- Wrist link of a welding robot: it rolls about x and holds the tool head, which bends about y, with both their motors. Datum: where these axes cross, x toward the tool.
- Reducer output at x = -236.5: recess 23 mm wide, 1 deep; seven M3 threads and a 4 mm pin on 34 mm. A cable tube with a 14 mm seat is pressed in on the axis.
- The arm behind ends at x = -240, 84 mm round.
- Head: 67 mm wide, radius 35. It hangs on two trunnions, 56 mm, six M3 on 63 mm, flanges at y = ±41.5.
- The head's torch bracket reaches 133 mm from the bend axis and swings back over the fork. The head bends 130° either way, but the controller holds it to 110° while the bracket's tab is within 80° of facing the fork.
- Two motors, 40 mm square, 88 long, lie along y at x = -160.5, z = ±22.
- Loads: 20 N m bending at the reducer; drive peaks 21 N m about x, 23 about y.
- Yearly need: 300.

Two motors side by side, 44 mm between their axes, set the depth: the body is 100 mm deep there and narrows toward the round arm. It's a closed box with 5 mm walls in A356, sand cast on cores, because a milled fork would need its rooms cut from several sides.

The cheeks stand 69 mm apart, milled, which gives the head 1 mm on either side. Decks at y = ±41.5 take trunnions and motor plates in one plane each, so the belts line up. The faces outside them, at ±58, carry the covers.

The reducer's screws can only be reached from the front. A 46 mm hole in the crotch lets the driver in, and a long cutter faces the pad under the screw heads through the same hole. That pad is 12.3 mm thick and also grips the cable tube. The crotch's edges are cut back at 37° so that the torch bracket can swing past. That doesn't free its tab: turned toward the fork, the tab clears the top by 7 mm at 110° and would strike it at about 114°, so the controller's limit must stay.

CAD program (FreeCAD, mm):

```python
"""Fork."""

import math

import FreeCAD as App
import Part
from FreeCAD import Vector

UPPER_L = 410
STOCK, DRAFT, WALL = 2, 1, 5        # machining stock, draft and wall of the castings
EDGE = 0.3
LEAD = 0.5
PLAY = 0.04
ZERO_PIN, ZERO_DEPTH = 3, 6         # reamed holes for the pins by which each axis is mastered
PITCH = {3: 0.5, 4: 0.7, 5: 0.8, 6: 1, 8: 1.25, 16: 1.5}
CLEAR = {3: 3.4, 4: 4.5, 5: 5.5, 6: 6.6, 8: 9}
UNIT_14 = {"body": 54, "out_z": 19, "shaft": 18, "out_pcd": 34, "out_n": 8, "out_m": 3}
LOCATING_L = 6
PILOT_L, PILOT_EDGE, PIN_SLIDE = 0.9, 0.15, 0.5   # a pilot in the 1 mm recess of a unit's output, and its lead-in; radial freedom of the locating pin in its slot
CONNECTOR_SCREWS = [(10, -8), (10, 8)]
EAR = 28                            # motor plate: axis to each clamp screw
WRIST_BELT = {"pitch": 3, "teeth": 135, "big": 30, "small": 24}
TUBE_R = 42
J4_SEAT = 154.5
J4_ZERO = (128, 164, 174)           # zero holes of J4: their angle, and their places on tube and neck
NECK_X = -239.5
NECK_WALL = 11
CROTCH_X = -80
FORK_GAP = 34.5
FORK_OUT = 58
GAP_CORNER, CROTCH_HOLE, NECK_PAD, NECK_SPOT = 7.5, 46, (50, 15.3), 42   # the milled gap; the pad in the neck and its height, faced through the crotch for the screws' heads
CROTCH_BEVEL = (38, 37)
TUBE_SEAT = 14
TUBE_SINK = 3
FORK_EARTH, FORK_BRACKET, LEAD_WAY = (-191, -27), (-129, 19), (-102, -86, 32)   # earth lug; connector brackets on the decks, and the openings for the motors' leads
WRIST = [(0, 0, 43), (-130, 22, 28), (-180, 22, 28), (-180, -22, 28), (-130, -22, 28)]   # outline of the fork: x, z, radius
NECK = [(NECK_X - STOCK, 42, 42, 41.5), (-232, 42.5, 42.5, 41.5), (-220, 45, 48, 39), (-206, 48, 54, 30), (-188, 49.6, 56.5, 15), (-168, 49.4, 56.5, 6)]   # x, half depth, half width, corner
WRIST_SCREWS = [(-203, 0), (-126, 45), (-126, -45), (-40, 40.3), (-40, -40.3), (39, 0)]
SENSOR_BUSH = 10
WRIST_DECK = 41.5
WRIST_MOTOR_Z = 22
TRUNNION_D = 56
TRUNNION_PCD = 63


def polar(r, degrees, centre=(0, 0)):
    return centre[0] + r * math.cos(math.radians(degrees)), centre[1] + r * math.sin(math.radians(degrees))


def ring_of(pcd, n, start=0):
    return [polar(pcd / 2, start + 360 * k / n) for k in range(n)]


def pos(x, y, z=0):
    return App.Placement(Vector(x, y, z), App.Rotation())


def placed(shape, place):
    return shape.transformed(place.toMatrix())


def frame(at, out, x=None):
    """A place whose z points along out."""
    out = Vector(*out)
    out.normalize()
    if x:
        x = Vector(*x)
    elif abs(out.x) < 1e-6:
        x = Vector(1, 0, 0)
    elif abs(out.y) < 1e-6:
        x = Vector(0, 1, 0)
    else:
        x = Vector(0, 0, 1)
    return App.Placement(Vector(*at), App.Rotation(x, out.cross(x), out, "ZXY"))


def flank(x, y, z):
    """A place on a side face, looking outward along y."""
    return frame((x, y, z), (0, math.copysign(1, y), 0))


def radial(r, z, angle=0):
    """A place on a round face about z, looking outward."""
    return frame((*polar(r, angle), z), (*polar(1, angle), 0), (*polar(1, angle + 90), 0))


def outline(*corners):
    """A closed wire through corners (x, y) or (x, y, radius)."""
    marks = []
    for k, c in enumerate(corners):
        p, a, b = (Vector(q[0], q[1], 0) for q in (c, corners[k - 1], corners[(k + 1) % len(corners)]))
        if len(c) < 3 or not c[2]:
            marks.append((p,))
            continue
        u, v = a - p, b - p
        u.normalize()
        v.normalize()
        middle = u + v
        middle.normalize()
        half = math.acos(u.dot(v)) / 2
        marks.append((p + u * (c[2] / math.tan(half)), p + middle * (c[2] / math.sin(half) - c[2]), p + v * (c[2] / math.tan(half))))
    return joined(marks)


def joined(marks):
    """A closed wire from corners (one point) and arcs (three points), with lines between them."""
    edges = []
    for m, after in zip(marks, marks[1:] + marks[:1]):
        if len(m) == 3:
            edges.append(Part.Arc(*m).toShape())
        if (m[-1] - after[0]).Length > 1e-6:
            edges.append(Part.LineSegment(m[-1], after[0]).toShape())
    return Part.Wire(edges)


def hull(circles, grow=0):
    """The band round circles (x, y, radius), listed anticlockwise."""
    normals = [math.degrees(math.atan2(b[1] - a[1], b[0] - a[0]) - math.acos((a[2] - b[2]) / math.dist(a[:2], b[:2]))) for a, b in zip(circles, circles[1:] + circles[:1])]
    return joined([tuple(Vector(*polar(c[2] + grow, normals[k - 1] + f * ((normals[k] - normals[k - 1]) % 360), c), 0) for f in (0, 0.5, 1)) for k, c in enumerate(circles)])


def oblong(x0, x1, y0, y1, r=0):
    return outline((x0, y0, r), (x1, y0, r), (x1, y1, r), (x0, y1, r))


AXES = {"X": Vector(1, 0, 0), "Y": Vector(0, 1, 0), "Z": Vector(0, 0, 1)}
TURNS = {"X": App.Rotation(Vector(1, 1, 1), 120), "Y": App.Rotation(Vector(1, 0, 0), 90), "Z": App.Rotation()}


def laid(wire, axis, at):
    """The wire on the plane across an axis: (y, z) for X, (x, z) for Y."""
    return placed(wire, App.Placement(AXES[axis] * at, TURNS[axis]))


def prism(wire, a, b, axis="Z"):
    """The inside of the wire drawn from a to b along an axis."""
    return Part.Face(laid(wire, axis, a)).extrude(AXES[axis] * (b - a))


def spun(points, place):
    """The solid of revolution of (radius, z) points about the place's z."""
    half_section = Part.Face(laid(outline(*points), "Y", 0))
    return placed(half_section.revolve(Vector(0, 0, 0), Vector(0, 0, 1), 360), place)


def post(d, a, b, place):
    return placed(Part.makeCylinder(d / 2, b - a, Vector(0, 0, a)), place)


def seam(joint, *parts):
    """The edges of a union in which its parts meet."""
    edges = []
    for e in joint.Edges:
        point = Part.Vertex(e.valueAt(e.FirstParameter + 0.37 * (e.LastParameter - e.FirstParameter)))
        if all(p.Shells[0].distToShape(point)[0] < 1e-3 for p in parts):
            edges.append(e)
    return edges


def blended(a, b, radius):
    """Two cast bodies as one, with a fillet where they meet."""
    joint = a.fuse(b).Solids[0]
    return joint.makeFillet(radius, seam(joint, a, b))


def bore(place, d, depth, m=0, thread=0, point=140):
    """A drilled hole with its tip, and its thread if it has one."""
    r = d / 2
    top = [(m / 2, 1), (m / 2, -thread), (r, -thread)] if m else [(r, 1)]
    return spun([(0, 1), *top, (r, -depth), (0, -depth - r / math.tan(math.radians(point / 2)))], place)


def seat(place, d, height, fit=False, lead=LEAD):
    r = d / 2
    lead = min(lead, height / 2)
    mouth = [(r, height - lead), (r + lead, height)] if fit and lead else [(r, height)]
    return spun([(0, 0), (r, 0), *mouth, (0, height)], place)


def land(place, d, height, pilot):
    r = pilot / 2
    return spun([(0, PILOT_L), (r - PILOT_EDGE, PILOT_L), (r, PILOT_L - PILOT_EDGE), (r, 0), (d / 2, 0), (d / 2, height), (0, height)], place)


def slot(place, d, depth):
    return placed(prism(hull([(s * PIN_SLIDE, 0, d / 2) for s in (-1, 1)]), 1, -depth), place)


def drilled(place, points, d, depth):
    return [bore(place * pos(*p), d, depth) for p in points]


def zero_hole(place, depth=ZERO_DEPTH, point=140):
    return bore(place, ZERO_PIN, depth, point=point)


def tapped(place, points, m, thread):
    return [bore(place * pos(*p), round(m - PITCH[m], 1), thread + 2 * PITCH[m], m, thread) for p in points]


def span(belt):
    """The distance between a belt's pulleys."""
    r1, r2 = (n * belt["pitch"] / math.tau for n in (belt["big"], belt["small"]))
    length = belt["teeth"] * belt["pitch"]
    c = length / 2
    for _ in range(20):
        a = math.asin((r1 - r2) / c)
        c = (length - r1 * (math.pi + 2 * a) - r2 * (math.pi - 2 * a)) / (2 * math.cos(a))
    return c


def output_holes(unit):
    """The threads of a unit's output that take screws, and the one that takes the locating pin."""
    pin, *holes = ring_of(unit["out_pcd"], unit["out_n"])
    return holes, pin


def output_recess(unit):
    """The diameter of the recess in a unit's output, and that of the room which its input shaft needs."""
    return unit["shaft"] + 5, unit["shaft"] + 1.5


def output_cuts(unit, face, d, stock, thickness, room):
    """A flange that sits on a unit's output: its pilot centres it, and one pin in a radial slot clocks it. room: the depth of the bore inside the pilot."""
    (holes, pin), (recess, shaft) = output_holes(unit), output_recess(unit)
    return [land(face, d, stock, recess - PLAY), seat(face * pos(0, 0, -room), shaft, room + PILOT_L),
            slot(face * pos(*pin), unit["out_m"] + 1 + PLAY / 2, LOCATING_L + 0.5), *drilled(face, holes, CLEAR[unit["out_m"]], thickness + 1)]


O = [(0, 0)]
SIDES = (-1, 1)
EARS = [(-EAR, 0), (EAR, 0)]
WRIST_MOTOR_X = -math.sqrt(span(WRIST_BELT) ** 2 - WRIST_MOTOR_Z ** 2)
WRIST_MOTOR = {s: flank(WRIST_MOTOR_X, s * WRIST_DECK, s * WRIST_MOTOR_Z) for s in SIDES}


def along_fork(x):
    return frame((x, 0, 0), (1, 0, 0))


NECK_FACE = frame((NECK_X, 0, 0), (-1, 0, 0))
NECK_RECESS = J4_SEAT + UNIT_14["out_z"] - UPPER_L - NECK_X
NECK_SEAT = NECK_FACE * pos(0, 0, -NECK_RECESS)
NECK_FLOOR = along_fork(NECK_X + NECK_PAD[1])
FORK_SLOT = outline((CROTCH_X, -FORK_GAP, GAP_CORNER), (56, -FORK_GAP), (56, FORK_GAP), (CROTCH_X, FORK_GAP, GAP_CORNER))
FORK_BRACKETS = {s: flank(FORK_BRACKET[0], s * (WRIST_DECK - 1.5), -s * FORK_BRACKET[1]) for s in SIDES}
CROTCH = along_fork(CROTCH_X)
CROTCH_SCREWS = [(s * 20, s * 28) for s in SIDES]
FORK_EARTH_SEAT = flank(FORK_EARTH[0], WRIST_DECK - 1.5, FORK_EARTH[1])
SENSOR_HOLES = [pos(x, 26, z) for x, z in ((-104, 49), (-172, 50.6))]
FORK_CUTS = [
    *output_cuts(UNIT_14, NECK_SEAT, UNIT_14["body"] + 2, NECK_RECESS, NECK_PAD[1] - NECK_RECESS + STOCK, TUBE_SINK),
    post(NECK_SPOT, 0, STOCK + 1, NECK_FLOOR),
    seat(NECK_FACE * pos(0, 0, -NECK_PAD[1] - 1), TUBE_SEAT, NECK_PAD[1] + 1 - NECK_RECESS - TUBE_SINK, True, EDGE),
    zero_hole(along_fork(J4_ZERO[2] - UPPER_L) * radial(TUBE_R, 0, J4_ZERO[0]), point=118),
    zero_hole(flank(TRUNNION_PCD / 2, WRIST_DECK, 0), WRIST_DECK - FORK_GAP + 1),
    *tapped(FORK_EARTH_SEAT, O, 4, 10)]
for s in SIDES:
    FORK_CUTS += [
        seat(flank(0, s * WRIST_DECK, 0), 70, 4),
        seat(flank(0, s * (FORK_GAP - 1), 0), TRUNNION_D, WRIST_DECK - FORK_GAP + 1, True),
        *[seat(WRIST_MOTOR[s] * pos(*e), 14, 4) for e in EARS],
        *tapped(WRIST_MOTOR[s], EARS, 4, 12),
        *tapped(flank(0, s * WRIST_DECK, 0), ring_of(TRUNNION_PCD, 6, 30), 3, 8),
        *tapped(FORK_BRACKETS[s], CONNECTOR_SCREWS, 3, 9.5)]
    for x, z in WRIST_SCREWS:
        FORK_CUTS += tapped(flank(x, s * FORK_OUT, z), O, 3, 7)
FORK_CUTS += tapped(CROTCH, CROTCH_SCREWS, 3, 7)
for hole in SENSOR_HOLES:
    FORK_CUTS += drilled(hole, O, SENSOR_BUSH, 7)


def neck_section(x, z, y, r):
    edge = z - y * math.tan(math.radians(DRAFT))
    return laid(outline((-y, -edge, r), (0, -z), (y, -edge, r), (y, edge, r), (0, z), (-y, edge, r)), "X", x)


def crotch_bevels(inset=0):
    """What is cut off the crotch's two edges, between the cheeks."""
    foot = polar(inset, 270 - CROTCH_BEVEL[1], (CROTCH_X, CROTCH_BEVEL[0]))
    a, b = (polar(length, 180 - CROTCH_BEVEL[1], foot) for length in (-10, 34))
    return [prism(outline(*[(x, s * z) for x, z in (a, (a[0], b[1]), b)]), 1 - FORK_GAP, FORK_GAP - 1, "Y") for s in SIDES]


def cheek(side):
    """One half of the fork's outside, which narrows outward by the draft."""
    slope = math.tan(math.radians(DRAFT))
    root = laid(hull(WRIST, FORK_OUT * slope), "Y", 0)
    tip = laid(hull(WRIST, -STOCK * slope), "Y", side * (FORK_OUT + STOCK))
    return Part.makeLoft([root, tip], True, True)


def fork_outside():
    neck = Part.makeLoft([neck_section(*section) for section in NECK], True, False, False, 8)
    right, left = (cheek(s) for s in SIDES)
    body = blended(right.fuse(left).Solids[0], neck, 2)
    return body.cut([prism(oblong(CROTCH_X + STOCK, 80, STOCK - FORK_GAP, FORK_GAP - STOCK, 6), -60, 60), *crotch_bevels()])


def fork_room():
    room = prism(hull(WRIST, -5), -31.5, 31.5, "Y").common(prism(oblong(-230, CROTCH_X - 6, -40, 40), -60, 60)).cut(crotch_bevels(WALL))
    floor, (pad, height) = NECK_X + NECK_WALL, NECK_PAD
    neck = spun([(0, NECK_X + height + STOCK), (pad / 2 - 1, NECK_X + height + STOCK), (pad / 2 + 1, floor), (35, floor, 3), (38, -215), (30, -196), (0, -196)], along_fork(0))
    parts = [
        neck.common(prism(oblong(-240, 0, -31, 31), -60, 60)),
        post(CROTCH_HOLE, -15, 15, CROTCH),
        prism(oblong(WRIST_MOTOR_X - 22.5, WRIST_MOTOR_X + 22.5, -44, 44, 3), -50, 50, "Y"),
        post(TRUNNION_D - 4, -50, 50, frame((0, 0, 0), (0, 1, 0))),
        prism(oblong(-198, WRIST_MOTOR_X, -12, 12, 5), -50, 50, "Y")]   # way for the harness to the decks
    for s in SIDES:
        pocket = prism(hull(WRIST, -4.5), s * (WRIST_DECK - 1.5), s * (FORK_OUT + 20), "Y")
        pads = [post(12, -8, STOCK - 0.5, WRIST_MOTOR[s] * pos(*e)) for e in EARS] + [post(69, -5, STOCK - 0.5, flank(0, s * WRIST_DECK, 0))]
        parts.append(pocket.cut([*pads, *[post(7.4, -30, 30, flank(x, s * FORK_OUT, z)) for x, z in WRIST_SCREWS]]))
        z = -s * FORK_BRACKET[1]
        parts.append(prism(oblong(*LEAD_WAY[:2], z - LEAD_WAY[2] / 2, z + LEAD_WAY[2] / 2, 4), s * 28, s * 45, "Y"))
    for part in parts:
        room = room.fuse(part)
    return room.removeSplitter()


def make_fork():
    fork = fork_outside().cut(fork_room())
    fork = fork.common(Part.makeBox(400, 2 * FORK_OUT, 200, Vector(NECK_X, -FORK_OUT, -100)))
    fork = fork.cut(prism(FORK_SLOT, -60, 60))
    for cut in FORK_CUTS:
        fork = fork.cut(cut)
    return fork.removeSplitter()


result = make_fork()
Part.show(result)
```
